We need one white base for a table-top demonstration cell. It carries everything, may take up 350 x 210 mm and weigh 1 kg.

Datum: middle of the base, x right, y rear.

- Hand-turned acetal foot at (27, 37): disc 71.7 across, 11 thick, top 6 above the deck. Under it a lug, 10 across and 3 high, on radius 24, at 25° from x at rest. Stop it 40° clockwise and 20° anticlockwise.
- The foot is pulled down from below by a 4 x 6 shoulder screw (head 7 x 3) through a 25 x 1.5 washer and a 24 mm wave washer (bore 17.2, 0.25 thick), 1 high at 26 N. Never let the wave washer go flat.
- Rail pins, 3 mm, 6 deep: (-104.5, -30) and (-104.5, 58).
- Countersunk 3 x 30 wood screws from below: (98, 44.5), (120, 44.5), (97.5, -37.5), (119.5, -37.5).
- Four stick-on pads, 10 x 3.

A visitor may press the foot's arm down with 4 N, 140 mm from its axis.

White acrylic needs no paint, and 300 x 180 x 14 mm weighs about 0.9 kg; aluminium would weigh 2 kg. It is milled from both sides.

The hold-down sets the thickness: head 3, washers 2.5, web 3, clearance 0.5 and a pocket 5 deep make 14 mm. The screw head ends flush.

The pocket is 72 across and guides the disc. Its floor is 0.5 lower inside 31 mm radius, so the foot bears only near its rim, where it resists tipping best. An arc groove, 11 wide and 3.5 deep, stops the lug at both ends.

The well below is 25.3 across and centres both washers. A boss on its floor, 12 across and 0.6 high, meets the flat washer after 0.4 mm of lift, before the wave washer is flat.

Pin holes are 3.2 for glue. The wood screws are countersunk, and the pads sit in recesses 2 deep near the corners, so they stand 1 mm proud.

The part in CadQuery (millimetres):

```python
"""Base."""

import math
import cadquery as cq

BASE_L, BASE_W, BASE_T = 300, 180, 14
CORNER_R = 2
EDGE = 0.4  # broken edges and lead-ins
PAD_D = 10
PAD_SINK = 2
PAD_INSET = 18
PAD_RECESS_D = PAD_D + 0.6
SCREW_D = 4
SCREW_L = 6
SCREW_HEAD_H = 3
RETAINER_D = 25
RETAINER_T = 1.5
WAVE_HIGH = 1
FOOT_AT = (27, 37)
POCKET_D = 72
FOOT_Z = SCREW_HEAD_H + SCREW_L  # the screw's head ends flush with the underside
POCKET_DEPTH = BASE_T - FOOT_Z
LAND_ID, LAND_H = 62, 0.5  # the foot bears on a ring at its rim
BORE_D, WELL_D = SCREW_D + 0.5, RETAINER_D + 0.3  # the well centres both washers
WELL_DEPTH = SCREW_HEAD_H + RETAINER_T + WAVE_HIGH
BOSS_D, BOSS_H = 12, 0.6  # on the well's floor: if the foot tilts, the retainer meets it before the wave washer is flat
HEADING = 25  # the lug's angle from x at rest
SWING = (-40, 20)  # travel clockwise and anticlockwise, seen from above
STOP_D, STOP_H, STOP_R = 10, 3, 24  # a lug of the foot ends the travel
GROOVE_W, GROOVE_DEPTH = STOP_D + 1, STOP_H + 0.5
M3_CLEAR = 3.4
WOOD_HEAD_D = 6
WOOD_SINK = 0.3
WOOD_CSK_D = WOOD_HEAD_D + 2 * WOOD_SINK
WOOD_PITCH = 22
PIN_HOLE_D = 3.2
RAIL_AT = (-104.5, 14)
RAIL_PIN_PITCH, RAIL_PIN_DEPTH = 88, 6.5
STACK_AT = (109, 44.5)
CUBE_AT = (108.5, -37.5)
PADS = [(sx * (BASE_L / 2 - PAD_INSET), sy * (BASE_W / 2 - PAD_INSET)) for sx in (-1, 1) for sy in (-1, 1)]
WOOD_PAIR = [(side * WOOD_PITCH / 2, 0) for side in (-1, 1)]
WOOD_SCREWS = [(x + dx, y + dy) for x, y in (STACK_AT, CUBE_AT) for dx, dy in WOOD_PAIR]
RAIL_PINS = [(0, side * RAIL_PIN_PITCH / 2) for side in (-1, 1)]
BASE_PINS = [(RAIL_AT[0] + x, RAIL_AT[1] + y) for x, y in RAIL_PINS]
STOP_PLAY = math.degrees((GROOVE_W - STOP_D) / 2 / STOP_R)
GROOVE_FROM, GROOVE_TO = HEADING + SWING[0] + STOP_PLAY, HEADING + SWING[1] - STOP_PLAY


def polar(radius, angle):
    """The point at that radius and angle from the foot's axis."""
    a = math.radians(angle)
    return (radius * math.cos(a), radius * math.sin(a))


def at_foot(z):
    """A workplane on the foot's axis at that height."""
    return cq.Workplane("XY", origin=(*FOOT_AT, z))


base = (
    cq.Workplane("XY")
    .box(BASE_L, BASE_W, BASE_T, centered=(True, True, False))
    .edges("|Z")
    .fillet(CORNER_R)
    .faces("|Z")
    .edges()
    .chamfer(EDGE)
)

base = base.cut(at_foot(FOOT_Z).circle(POCKET_D / 2).extrude(POCKET_DEPTH))  # the foot's pocket
base = base.cut(at_foot(FOOT_Z).circle(LAND_ID / 2).extrude(-LAND_H))  # clear inside the land

# well, from the underside
base = base.copyWorkplane(cq.Workplane("YX", origin=(*FOOT_AT, 0))).cboreHole(BORE_D, WELL_D, WELL_DEPTH - BOSS_H)
# the wave washer's seat round the boss
base = base.cut(at_foot(WELL_DEPTH).circle(WELL_D / 2).circle(BOSS_D / 2).extrude(-BOSS_H))

# rims of the pocket and the well
base = base.edges("%CIRCLE and (>Z or <Z)").filter(lambda e: e.radius() > CORNER_R).chamfer(EDGE)

# stop groove
inner, outer = STOP_R - GROOVE_W / 2, STOP_R + GROOVE_W / 2
middle = (GROOVE_FROM + GROOVE_TO) / 2
groove = (
    at_foot(FOOT_Z)
    .moveTo(*polar(inner, GROOVE_FROM))
    .threePointArc(polar(inner, middle), polar(inner, GROOVE_TO))
    .tangentArcPoint(polar(outer, GROOVE_TO), relative=False)
    .threePointArc(polar(outer, middle), polar(outer, GROOVE_FROM))
    .tangentArcPoint(polar(inner, GROOVE_FROM), relative=False)
    .close()
    .extrude(-GROOVE_DEPTH)
)
base = base.cut(groove)

base = (
    base.copyWorkplane(cq.Workplane("XY", origin=(0, 0, BASE_T)))
    .pushPoints(BASE_PINS)
    .hole(PIN_HOLE_D, RAIL_PIN_DEPTH)
)
base = (
    base.copyWorkplane(cq.Workplane("YX"))  # faces down, with its x along the base's y
    .pushPoints([(y, x) for x, y in WOOD_SCREWS])
    .cskHole(M3_CLEAR, WOOD_CSK_D, 90)
)
base = base.cut(cq.Workplane("XY").pushPoints(PADS).circle(PAD_RECESS_D / 2).extrude(PAD_SINK))

result = base
```
